When someone tugs a sensor's lead with 50 N, this part must take the load from the 6 mm PVC sheath, so that the solder joints ahead never feel it, and it must stop the cable from twisting too. Its seat is a funnel in the sensor's elastomer tail: from a datum plane where the funnel is 7.8 mm across, it opens forward at 20° a side to a 9 mm bore, and a circuit board begins 6 mm ahead of the datum. During assembly this part pushes a rubber seal through the funnel into place behind the datum, after which resin fills the space around it; 200,000 a year, -25 to 70 °C.

The plasticiser in a soft PVC sheath can weaken glue, so the grip is a matter of shape. The ring is moulded straight onto the sheath's end, which hot jaws have grooved first. Glass-filled PBT is stiff enough to keep its barbs upright.

Three barbs, each 0.5 mm wide, reach in to 5.2 mm diameter, 0.4 mm deep in the sheath. Less their gaps they bear on 17.5 mm², so 50 N makes 2.9 MPa. Two 1.5 mm gaps in each barb leave sheath standing between them, which resists twist.

The ring is 5 mm long and stays 1 mm short of the board. Its last 1.2 mm is a cone matching the funnel, and the flat end, 7.8 mm across, pushes the seal. At the front, a bead 8.4 mm across stands over the 7.6 mm body. Resin passes it through a 0.3 mm gap, sets behind it and shares the pull with the funnel.

The model, in OpenSCAD:

```openscad
// Anchor ring. x runs rearward from its front face; the funnel's datum plane is at x = ANCHOR_L.

$fn = 96;

PLAY = 0.1;
CABLE_D = 6;
SEAL_D = 7.8;
FUNNEL_ANGLE = 20;  // leads the cable seal in, and then seats the anchor

ANCHOR_D = 7.6;
ANCHOR_L = 5;
BEAD_D = 8.4;  // the bead locks in the resin
BEAD_L = 0.8;
NOSE_L = 1.2;

BARBS = 3;
BARB_PITCH = 1.4;
BARB_W = 0.5;
BARB_BORE = 5.2;
BARB_GAP = 1.5;  // gaps in the barbs take the cable's twist

CABLE_BORE = CABLE_D + 2 * PLAY;
FUNNEL = 2 * tan(FUNNEL_ANGLE);
NOSE_D = SEAL_D + FUNNEL * NOSE_L;

// Outline of the anchor, as far as the resin wets it.
anchor_flank = [
    [0, BEAD_D],
    [BEAD_L, BEAD_D],
    [BEAD_L, ANCHOR_D],
    [ANCHOR_L - NOSE_L, ANCHOR_D],
    [ANCHOR_L - NOSE_L, NOSE_D]
];

// Stands its children across the x axis, at x.
module across(x) {
    translate([x, 0, 0])
        rotate([90, 0, 90])
            children();
}

// Revolves an outline of [x, diameter] corners about the x axis.
module turned(outline) {
    across(0)
        rotate_extrude()
            polygon([for (p = outline) [p[1] / 2, p[0]]]);
}

module barb() {
    linear_extrude(BARB_W)
        difference() {
            circle(d = CABLE_BORE);
            circle(d = BARB_BORE);
            square([ANCHOR_D, BARB_GAP], center = true);
        }
}

module anchor() {
    turned(concat(
        [[0, CABLE_D]],
        anchor_flank,
        [[ANCHOR_L, SEAL_D], [ANCHOR_L, CABLE_D]]
    ));
    for (k = [1 : BARBS])
        across(k * BARB_PITCH - BARB_W)
            barb();
}

union() {
    anchor();
}
```
